Nine cables and hoses leave the turning centre of a robot arm and go on into a slack loop, and they need a firm hold where the loop begins. The hold is a bought clamp frame, 76 wide and 70 high, with a 56 × 26 opening and two M5 screws 28 mm above and below its centre; its back stands 132 mm ahead of the vertical axis, its centre 40 mm to the right and 102 mm above a flat iron top with M6 threads at 99 mm ahead, 20 and 60 mm to the right. Reckon with a pull of 200 N forwards, reversing with every cycle, keep clear of a raised ring of 76 mm radius round the axis, and plan for 400 a year.

An angle of sheet does this with one bend. I take S235, 5 mm thick and 84 mm wide, laser-cut and folded with an inside radius of 5 mm.

The pull acts 97 mm above the foot's sheet: 200 × 97 = 19.4 N m. On the section through the foot's two screw holes, 71 × 5² / 6 = 295 mm³, that is 66 MPa, low enough for a load that reverses.

The thickness also gives the clamp's M5 screws six pitches of thread in the sheet itself, so no nuts have to be held behind it. A window of 64 × 38 behind the clamp is larger than the clamp's opening, so the lines touch rubber and not a cut edge. The foot points back toward the axis and ends at 90 mm, short of the raised ring, with its two screws open from above.

The part in build123d (millimetres):

```python
"""Harness bracket. X points ahead from the vertical axis, Y to the left and Z up; the flat iron top lies at Z = 468."""

import math
from collections import namedtuple
from functools import cache
from build123d import *

CUT = Mode.SUBTRACT
ON_AXIS = (0, 0)
PITCH = {3: 0.5, 4: 0.7, 5: 0.8, 6: 1, 8: 1.25, 10: 1.5, 12: 1.75, 16: 2, 20: 2.5}
TAP_DRILL = {3: 2.5, 4: 3.3, 5: 4.2, 6: 5, 8: 6.8, 10: 8.5, 12: 10.2, 16: 14, 20: 17.5}
CLEARANCE = {3: 3.2, 4: 4.5, 5: 5.5, 6: 6.6, 8: 9, 10: 11, 12: 13.5, 16: 17.5, 20: 24}
COUNTERBORE = {5: 10, 6: 11, 8: 14, 10: 17, 12: 20, 16: 26, 20: 38}
Hole = namedtuple("Hole", "at along d depth size thread sink reamed", defaults=(0, 0, 0, False))


def point(axis, u, v, level):
    return {"X": (level, u, v), "Y": (u, level, v), "Z": (u, v, level)}[axis]


def polar(radius, angle, centre=ON_AXIS):
    return centre[0] + radius * math.cos(math.radians(angle)), centre[1] + radius * math.sin(math.radians(angle))


def grid(us, vs):
    return [(u, v) for u in us for v in vs]


def rectangle(u0, u1, v0, v1):
    return [(u0, v0), (u1, v0), (u1, v1), (u0, v1)]


def window(centre, wide, high):
    return rectangle(centre[0] - wide / 2, centre[0] + wide / 2, centre[1] - high / 2, centre[1] + high / 2)


def turned_by(points, angle, centre=ON_AXIS):
    return [polar(p[1], angle + 90, polar(p[0], angle, centre)) for p in points]


def tapped(axis, spots, level, way, size, thread, depth=None):
    """Tapped holes in a face that looks along way; blind ones are drilled three pitches deeper."""
    return [Hole(point(axis, *s, level), point(axis, 0, 0, -way), TAP_DRILL[size], depth or thread + math.ceil(3 * PITCH[size]), size, thread) for s in spots]


def passing(axis, spots, level, way, size, depth, sink=0):
    """Clearance holes for screws, with a counterbore or spot face of depth sink."""
    return [Hole(point(axis, *s, level), point(axis, 0, 0, -way), CLEARANCE[size], depth, size, 0, sink) for s in spots]


DOME = (158, 468)
GRIP = (76, 70, 14)
GRIP_WINDOW = (64, 38)
GRIP_SPOTS = grid((0,), (-28, 28))
BRACKET_FACE, BRACKET_EYE, BRACKET_TOE, BRACKET_WIDE, BRACKET_THICK = 132, (-40, 570), 90, 84, 5  # carries the first clamp
BRACKET_SPOTS = grid((99,), (BRACKET_EYE[0] - 20, BRACKET_EYE[0] + 20))
BRACKET_HOLES = tapped("X", turned_by(GRIP_SPOTS, 0, BRACKET_EYE), BRACKET_FACE, 1, 5, BRACKET_THICK, BRACKET_THICK)


def plane(axis, level=0, centre=ON_AXIS):
    return Plane(point(axis, *centre, level), point(axis, 1, 0, 0), {"X": (1, 0, 0), "Y": (0, -1, 0), "Z": (0, 0, 1)}[axis])


def outline(points, r=0):
    """A polygon with corners of radius r; a point's third number is a radius of its own."""
    with BuildSketch(mode=Mode.PRIVATE) as sketch:
        Polygon(*[p[:2] for p in points], align=None)
        for p in points:
            if radius := p[2] if len(p) > 2 else r:
                fillet(sketch.vertices().sort_by_distance((*p[:2], 0))[0], radius)
    return sketch.sketch


def prism(axis, points, start, end, r=0, draft=0, edge=0, both=False, inset=0):
    """An outline extruded from start to end, with draft, and its far (or both) edges rounded."""
    way = Vector(point(axis, 0, 0, 1 if end > start else -1))
    with BuildPart(mode=Mode.PRIVATE) as part:
        with BuildSketch(plane(axis, start)):
            add(outline(points, r))
            if inset:
                offset(amount=-inset)
        extrude(amount=abs(end - start), dir=way, taper=draft)
        if edge:
            ends = part.faces().filter_by(Axis((0, 0, 0), way)).sort_by(Axis((0, 0, 0), way))
            fillet([e for f in ([ends[0], ends[-1]] if both else ends[-1:]) for e in f.edges()], edge)
    return part.part


def revolved(axis, centre, points, r=0):
    """(radius, level) points turned about an axis."""
    across, along = Vector(point(axis, 1, 0, 0)), Vector(point(axis, 0, 0, 1))
    with BuildPart(mode=Mode.PRIVATE) as part:
        with BuildSketch(Plane(point(axis, *centre, 0), across, across.cross(along))):
            add(outline(points, r))
        revolve(axis=Axis(point(axis, *centre, 0), along))
    return part.part


def filled(points):
    return [(0, points[0][1]), *points, (0, points[-1][1])]


def drill(holes):
    """Threads stand plain at their major diameter."""
    tools = []
    for h in holes:
        wide = [(h.size / 2, 0), (h.size / 2, h.thread)] if h.thread else [(COUNTERBORE[h.size] / 2, 0), (COUNTERBORE[h.size] / 2, h.sink)] if h.sink else []
        start = wide[-1][1] if wide else 0
        narrow = [(h.d / 2, start), (h.d / 2, h.depth)] * (h.depth > start)
        tools.append(Plane(h.at, z_dir=h.along) * hole_room(tuple(wide + narrow)))
    add(tools, mode=CUT)


@cache
def hole_room(points):
    return revolved("Z", ON_AXIS, filled(list(points)))


(y, z), t, high = BRACKET_EYE, BRACKET_THICK, GRIP[1]
side = [(BRACKET_TOE, DOME[1]), (BRACKET_FACE, DOME[1], 2 * t), (BRACKET_FACE, z + high / 2), (BRACKET_FACE - t, z + high / 2), (BRACKET_FACE - t, DOME[1] + t, t), (BRACKET_TOE, DOME[1] + t)]
with BuildPart() as part:
    add(prism("Y", side, y - BRACKET_WIDE / 2, y + BRACKET_WIDE / 2))
    add(prism("X", window(BRACKET_EYE, *GRIP_WINDOW), BRACKET_FACE - t, BRACKET_FACE, r=3), mode=CUT)
    drill(BRACKET_HOLES + passing("Z", BRACKET_SPOTS, DOME[1] + t, 1, 6, t))

result = part.part
```
